Heat from a 2,200 W ring element has to spread into the thin stainless floor of a kettle, and this part lies between the two, joined to both. The floor is flat out to 53 mm radius, the element's foot is 10 mm wide on a 42 mm radius, and the moulding around leaves a 106 mm bore. Four M3 studs, 8 mm long with collars 4.5 mm across and 0.8 mm high, hang from the floor: three 29 mm out at 60, 180 and 300 degrees, and one for earth 30 mm out at 140. The first three must still take a 2 mm control flange, a 0.5 mm washer and a 2.4 mm nut, while two 14 mm heat sensors press on the underside 12 mm either side of the centre. It boils water daily and sometimes runs dry; 200,000 a year.

Steel conducts heat badly, so without a spreader the floor would be hot only above the element. Aluminium 3003 conducts about ten times better and can be furnace-brazed to the floor and the element in one pass.

The disc is 104 mm across. That reaches 5 mm beyond the element's foot and stays 1 mm inside the flat of the floor and the bore around it. Over this area 2,200 W comes to 26 W/cm2. At 2 mm thick, the stack on each of the control's three studs is 2 + 2 + 0.5 + 2.4 = 6.9 mm, which leaves 1.1 mm of thread showing.

The four holes are 5.5 mm, so they pass the stud collars with 0.5 mm all round and the disc lies flat on the floor. The sensors get plain metal. A compound die pierces and blanks it in one stroke, and tumbling takes off the burr. Aluminium grows more than steel, so the braze needs heat-cycling tests.

CAD program (FreeCAD, mm):

```python
"""Diffuser."""

import math

import FreeCAD as App
import Part
from FreeCAD import Vector

DIFFUSER_R, DIFFUSER_T, STUD_HOLE = 52, 2, 5.5
STUDS = [(29, 60), (29, 180), (29, 300), (30, 140)]  # radius, angle; the last is for earth

disc = Part.makeCylinder(DIFFUSER_R, DIFFUSER_T)
holes = [
    Part.makeCylinder(
        STUD_HOLE / 2,
        DIFFUSER_T + 2,
        Vector(r * math.cos(math.radians(a)), r * math.sin(math.radians(a)), -1),
    )
    for r, a in STUDS
]

result = disc.cut(holes)
Part.show(result)
```
